- Lies on the tool flange of a 200 kg robot and gives the tool's hoses an anchor that turns with the flange.
- Datum: the flange's centre. The flange is 200 mm across, with six M10 threads on a 160 mm circle, the first at 0°, and a 100 mm centring bore that must stay open.
- A 10 mm locating pin stands 10 mm proud of the flange at 90° on the same circle. It must not stand out beyond this part.
- The hose clamp takes two M10 screws in line, 120 and 156 mm from the centre, at 270°.
- The flange turns ±350° among weld spatter.
- One for each robot, 600 a year.

Everything lies in one plane, so this is a single laser-cut plate. The round part follows the 200 mm flange, and a tab narrows from it to 60 mm wide at 180 mm from the centre. That leaves 18.5 mm of steel beyond the outer clamp hole.

The thickness comes from the pin: at 10 mm the pin ends flush with the outer face. Mild steel S235 is enough, because the plate is clamped flat over the flange and only the tab hangs free, with the hoses' pull on it.

The bore is 102 mm, so that the flange's 100 mm opening stays clear. With 0.5 mm of play round each screw, the plate can turn about its pin until its centre lies 0.3 mm off, and the edge of a 100 mm bore would then bar the way of a tool's 100 mm spigot. The wider bore has 1 mm to spare all round, of which 0.7 mm is left at the worst. Six 11 mm holes clear the M10 screws, while a reamed 10.1 mm hole sets the angle on the pin. The flange pattern is drilled and reamed in a jig after cutting, since its position matters more than the outline's. Tumbling takes off the sharp edges, and the plate is blackened.

The part in build123d (millimetres):

```python
"""Adapter plate."""

import math
from dataclasses import dataclass
from build123d import *

PITCH = {3: 0.5, 4: 0.7, 5: 0.8, 6: 1, 8: 1.25, 10: 1.5, 12: 1.75, 16: 2, 20: 2.5, 24: 3}
CLEAR = {3: 3.4, 4: 4.5, 5: 5.5, 6: 6.6, 8: 9, 10: 11, 12: 13.5, 16: 17.5, 20: 22, 24: 26}
FLANGE_D = 200
TOOL_CIRCLE = 160
TOOL_BORE = 100
ADAPTER_T, ADAPTER_TAB = 10, 180
WAYS = {"+X": Vector(1, 0, 0), "-X": Vector(-1, 0, 0), "+Y": Vector(0, 1, 0), "-Y": Vector(0, -1, 0), "+Z": Vector(0, 0, 1), "-Z": Vector(0, 0, -1)}
CENTRE = (0, 0)
CUT = Mode.SUBTRACT


def spot(axis, level, at=CENTRE):
    """The point at that level along the axis; at holds its other two coordinates, in the order x, y, z."""
    u, v = at[:2]
    return Vector({"X": (level, u, v), "Y": (u, level, v), "Z": (u, v, level)}[axis[-1]])


def place(side, level, at=CENTRE, turn=0):
    """A frame on a face, with its z pointing to that side."""
    return Location(Plane(spot(side, level, at), (0, 1, 0) if side[-1] == "X" else (1, 0, 0), WAYS[side])) * Rot(0, 0, turn)


def polar(radius, angle, centre=CENTRE):
    return centre[0] + radius * math.cos(math.radians(angle)), centre[1] + radius * math.sin(math.radians(angle))


def ring(radius, count, start=0, centre=CENTRE):
    return [polar(radius, start + 360 * k / count, centre) for k in range(count)]


FLOOR = Location()


def rounded(corners, inset=0):
    """For each corner (u, v, radius) of a polygon drawn in by inset: the corner itself, or the start, middle and end of its arc."""
    points = [Vector(c[0], c[1]) for c in corners]
    hand = math.copysign(1, sum(a.cross(b).Z for a, b in zip(points, points[1:] + points[:1])))
    runs = []
    for k, corner in enumerate(corners):
        come, go = (points[k] - points[k - 1]).normalized(), (points[(k + 1) % len(points)] - points[k]).normalized()
        bend = math.atan2(come.cross(go).Z, come.dot(go))
        tip = points[k] + Vector(-(come + go).Y, (come + go).X).normalized() * (hand * inset / math.cos(bend / 2))
        if len(corner) > 2 and corner[2]:
            radius = max(corner[2] - inset * hand * math.copysign(1, bend), min(corner[2], 3))
            reach = radius * math.tan(abs(bend) / 2)
            runs.append([tip - come * reach, tip + (go - come).normalized() * (radius / math.cos(bend / 2) - radius), tip + go * reach])
        else:
            runs.append([tip])
    return [[(p.X, p.Y) for p in run] for run in runs]


def face_of(runs, axis="Z", level=0):
    """The face inside points and three-point arcs, which straight lines join."""
    runs, edges = [[spot(axis, level, p) for p in run] for run in runs], []
    for run, following in zip(runs, runs[1:] + runs[:1]):
        if len(run) == 3:
            edges.append(Edge.make_three_point_arc(*run))
        if (following[0] - run[-1]).length > 1e-6:
            edges.append(Edge.make_line(run[-1], following[0]))
    return Face(Wire(edges))


def sketch(axis, level, corners, inset=0):
    return face_of(rounded(corners, inset), axis, level)


@dataclass
class Holes:
    """Holes that enter a face from one side. sink: diameter and height of a counterbore or spot face above the level."""
    name: str
    side: str
    level: float
    at: list
    d: float
    depth: float
    kind: str = "drill"  # or "tap" or "ream"
    through: bool = False
    sink: tuple = ()
    fine: float = 0  # pitch, if not coarse
    point: float = 140  # the drill's angle
    tilt: float = 0  # turned about Y
    swing: float = 0  # turned about Z

    @property
    def pitch(self):
        return self.fine or PITCH[self.d]

    @property
    def drill(self):
        """Diameter of the drill, and the depth that its lips reach."""
        if self.kind == "tap":
            return round(self.d - self.pitch, 1), self.depth + 3 * self.pitch
        return (self.d - 0.2, self.depth + 2) if self.kind == "ream" else (self.d, self.depth + self.through)

    def places(self):
        return [Rot(0, self.tilt, self.swing) * place(self.side, self.level, at) for at in self.at]

    def tools(self):
        drill, deep = self.drill
        top = [(0, self.sink[1]), (self.sink[0] / 2, self.sink[1]), (self.sink[0] / 2, 0), (self.d / 2, 0)] if self.sink else [(0, 0.5), (self.d / 2, 0.5)]
        step = [] if self.through or self.kind == "drill" else [(drill / 2, -self.depth), (drill / 2, -deep)]
        tip = -self.depth if self.through else -deep - drill / 2 / math.tan(math.radians(self.point / 2))
        hole = Solid.revolve(sketch("Y", 0, [*top, (self.d / 2, -self.depth), *step, (0, tip)]), 360, Axis.Z)
        return [at * hole for at in self.places()]

    def threads(self):
        return [thread(False, self.d, self.pitch, 0, -self.depth, at) for at in self.places() if self.kind == "tap"]


def cleared(name, side, level, at, size, depth, **more):
    return Holes(name, side, level, at, CLEAR[size], depth, through=True, **more)


def thread(male, d, pitch, start, end, frame=FLOOR):
    return {"male": male, "d": d, "pitch": pitch, "from": list((frame * Pos(0, 0, start)).position), "to": list((frame * Pos(0, 0, end)).position)}


def machine(*features):
    add([tool for feature in features for tool in feature.tools()], mode=CUT)


def by_name(*features):
    return {feature.name: feature for feature in features}


TOOL_SCREWS, TOOL_DOWEL = ring(TOOL_CIRCLE / 2, 6), [polar(TOOL_CIRCLE / 2, 90)]
ADAPTER = [[polar(FLANGE_D / 2, a) for a in (-55, 90, 235)], *rounded([(-57, -82), (-30, -ADAPTER_TAB, 14), (30, -ADAPTER_TAB, 14), (57, -82)])[1:3]]
ADAPTER_HOLES = by_name(
    cleared("screws", "+Z", ADAPTER_T, TOOL_SCREWS, 10, ADAPTER_T),
    Holes("centre", "+Z", ADAPTER_T, [CENTRE], TOOL_BORE + 2, ADAPTER_T, through=True),  # clears a tool's spigot wherever the screws' play lets the plate sit
    cleared("hose clamp", "+Z", ADAPTER_T, [(0, 24 - ADAPTER_TAB), (0, 60 - ADAPTER_TAB)], 10, ADAPTER_T),
    Holes("dowel", "+Z", ADAPTER_T, TOOL_DOWEL, 10.1, ADAPTER_T, "ream", True),
)

with BuildPart() as plate:
    extrude(face_of(ADAPTER), ADAPTER_T, WAYS["+Z"])
    machine(*ADAPTER_HOLES.values())

result = plate.part
```
